A lifting ram is a welded steel box, 120 mm square and 2,950 mm long. This is the wall that carries its guide rails. Measure from the middle of the lower end, in mm.

- Two rails, 23 wide and 75 apart, run from 265 to 2,935, with M6 screws at 60.
- Guide blocks run on them with 5.5 free above the wall, and push sideways with up to 12 kN each in a hard stop. Their housing backs them on the outer side only, so each pushes its rail inward.
- A 220 wide tool flange carrying 800 kg is welded across the lower end.
- A stop bracket needs two M8 at ±30, 218 up.
- The box is straight within 2.5 after welding.
- Every kilogram has to be lifted, so keep it light.
- 40 a year.

M6 screws alone would let the rails creep under a 12 kN side load. So the wall keeps a raised land between them, 52 mm wide, and each rail is pushed against it. At 3 mm high it supports the rail's foot and still clears the blocks by 2.5 mm.

Wall and land come from one 15.9 mm S235 plate, laser-cut. Once the box is welded and straightened, the rail faces are milled down to 12.3 mm and tapped, so land and seats are true to each other. The cut is set to the middle of the box's 2.5 mm bow, which leaves the wall 11 to 13.6 mm thick. The land is milled to 3 mm where it stands higher; at its lowest it is 2.3 mm, which still supports the rail's foot.

Twenty-eight slots, 40 x 64 mm at 100 mm pitch, take out about 7 kg. They lie in the middle, where they leave 6 mm of land on each side. The foot flares from 120 to 212 mm over the last 50 mm, to give the tool flange a longer weld.

The part in build123d (millimetres):

```python
"""Ram front."""

from functools import cache
from build123d import *

INCH = 25.4
THIN = 0.5 * INCH
GRIND = 0.4
GROUND = THIN - GRIND
PITCH = {5: 0.8, 6: 1, 8: 1.25, 10: 1.5, 12: 1.75, 14: 2, 16: 2, 20: 2.5}
TAP_DRILL = {5: 4.2, 6: 5, 8: 6.8, 10: 8.5, 12: 10.2, 14: 12, 16: 14, 20: 17.5}
EDGE_BREAK = 0.4  # at 45 degrees, on the open cut edges of the steel pieces that are too large to tumble
UP = (0, 0, 1)
STANDING = (Align.CENTER, Align.CENTER, Align.MIN)
HANGING = (Align.CENTER, Align.CENTER, Align.MAX)


def row(count, pitch, middle=0):
    return [middle + (k - (count - 1) / 2) * pitch for k in range(count)]


def grid(xs, ys):
    return [(x, y) for x in xs for y in ys]


def on(z, points):
    return [(x, y, z) for x, y in points]


TOE = 4
RAIL25 = [(11.5, 0), (11.5, 6), (8.5, 9), (8.5, 13), (11.5, 16), (11.5, 19), (8.5, 22)]
Z_RAIL_HOLES = row(45, 60)
STOP_SCREWS = grid(row(2, 60), [32])
RAM = 120
Z_RAIL_PITCH = 75
RAM_L = 2950
RAM_FLARE = 212
RAM_FLARE_H = 50
RAM_SLOT_W, RAM_SLOT_L, RAM_SLOTS = 40, 64, grid([0], row(28, 100, 1485))
Z_RAIL_MID = 1600
Z_STOP_LOW = 250
RAM_RAIL_SCREWS = grid(row(2, Z_RAIL_PITCH), [Z_RAIL_MID + y for y in Z_RAIL_HOLES])
RAM_LAND_W, RAM_LAND_L, RAM_LAND_H = Z_RAIL_PITCH - 2 * RAIL25[0][0], 2650, 3  # between the rails, which are pushed against it
RAM_STOP_SCREWS = [(x, Z_STOP_LOW - y) for x, y in STOP_SCREWS]


def frame(origin, z=UP, x=None):
    return Plane(origin, x_dir=x, z_dir=z).location


def spots(points, facing=UP):
    return Locations(*[frame(p, facing) for p in points])


def drilled(points, d, depth, facing=UP):
    with spots(points, facing):
        Cylinder(d / 2, depth, align=HANGING, mode=Mode.SUBTRACT)


def tapped(points, size, depth, facing=UP, blind=False):
    drilled(points, size, depth, facing)
    if blind:
        drilled(points, TAP_DRILL[size], depth + 3 * PITCH[size], facing)


def break_edges(plate):
    """The outline and the openings of a plain plate, on both faces."""
    chamfer(plate.edges().filter_by(Plane.XY), EDGE_BREAK)


def ram_wall(wide, foot, slotted=True):
    with BuildSketch() as wall:
        Rectangle(wide, RAM_L, align=(Align.CENTER, Align.MIN))
        if foot > wide:
            Polygon((-foot / 2, 0), (foot / 2, 0), (foot / 2, TOE), (wide / 2, RAM_FLARE_H), (-wide / 2, RAM_FLARE_H), (-foot / 2, TOE), align=None)
        if slotted:
            with Locations(*RAM_SLOTS):
                SlotOverall(RAM_SLOT_L, RAM_SLOT_W, rotation=90, mode=Mode.SUBTRACT)
    return wall.sketch


@cache
def make_ram_front():
    """Lies flat: y runs up the ram from its lower end, and the outer face is on top.

    Its face is milled after welding, for the rails; the land that is left between them takes their side load."""
    with BuildPart() as wall:
        extrude(ram_wall(RAM, RAM_FLARE, slotted=False), amount=GROUND)
        break_edges(wall)
        with Locations((0, Z_RAIL_MID, GROUND)):
            Box(RAM_LAND_W, RAM_LAND_L, RAM_LAND_H, align=STANDING)
        with BuildSketch():
            with Locations(*RAM_SLOTS):
                SlotOverall(RAM_SLOT_L, RAM_SLOT_W, rotation=90)
        extrude(amount=GROUND + RAM_LAND_H, mode=Mode.SUBTRACT)
        chamfer(wall.edges(Select.LAST).filter_by(Plane.XY), EDGE_BREAK)
        tapped(on(GROUND, RAM_RAIL_SCREWS), 6, GROUND)
        tapped(on(GROUND, RAM_STOP_SCREWS), 8, GROUND)
    return wall.part


result = make_ram_front()
```
